Operators mark the state of each dryer chamber with a coloured card beside its display. This part holds the card on the cabinet's front.

- The card is 141 wide, 91 high and 1.5 thick. It must go in and out with one gloved hand, and at least 35 of its height must show above the holder.
- The front is a flat, upright polypropylene panel. A groove in it, 137.2 long, 5.2 wide and 1.2 deep with rounded ends, marks the place.
- The holder's room is 83 to either side of the groove's middle: the display's opening lies to the left, the cabinet's edge to the right. Nothing there stands out of the panel, so a card can pass in front of both.
- The panel carries two holders, one straight above the other, with their grooves 116 apart.
- No screws may pierce the panel, and water must not collect.
- A sleeve may catch the upper edge and pull it forward with 50 N.
- 300 a year.

With no screws allowed, the holder has to be welded to the panel, so it must be polypropylene too. I mill it from sheet, back upward, so the slot and the tongue are cut in one clamping.

It is 145 × 58 and 9 thick. A slot 4 deep runs behind the front wall, open at the top and both ends. The card has 2.5 of play and slides in from the side, and water runs out at the ends. The upper card can also drop in; the lower one can't, as it would need 50 free above it and the upper holder leaves 17. The card stands on a sill 8 high and shows 41 above the holder.

A tongue 137 × 5 × 1 on the sill's back enters the panel's groove and locates the piece while it is welded. The front wall is 5 thick: 50 N at its edge, 50 above the sill, gives about 4 MPa if the whole width shares it. The weld's strength is to be tested.

The model, in CadQuery:

```python
"""Card pocket. The panel's face is z = 0, y is up and z points to the front; the groove's middle lies at y = 4."""

import cadquery as cq

POCKET_W = 145
POCKET_H = 58
POCKET_T = 9
POCKET_SLOT = 4
POCKET_SILL = 8
TONGUE_L = 137
TONGUE_W = 5
TONGUE_H = 1

pocket = cq.Workplane("XY").box(POCKET_W, POCKET_H, POCKET_T, centered=(True, False, False))

slot = (
    cq.Workplane("XY", origin=(0, POCKET_SILL, 0))
    .box(POCKET_W, POCKET_H - POCKET_SILL, POCKET_SLOT, centered=(True, False, False))
)

tongue = (
    cq.Workplane("XY", origin=(0, POCKET_SILL / 2, 0))
    .rect(TONGUE_L, TONGUE_W)
    .extrude(-TONGUE_H)
    .edges("|Z")
    .fillet(2.4)
)

result = pocket.cut(slot).union(tongue)
```
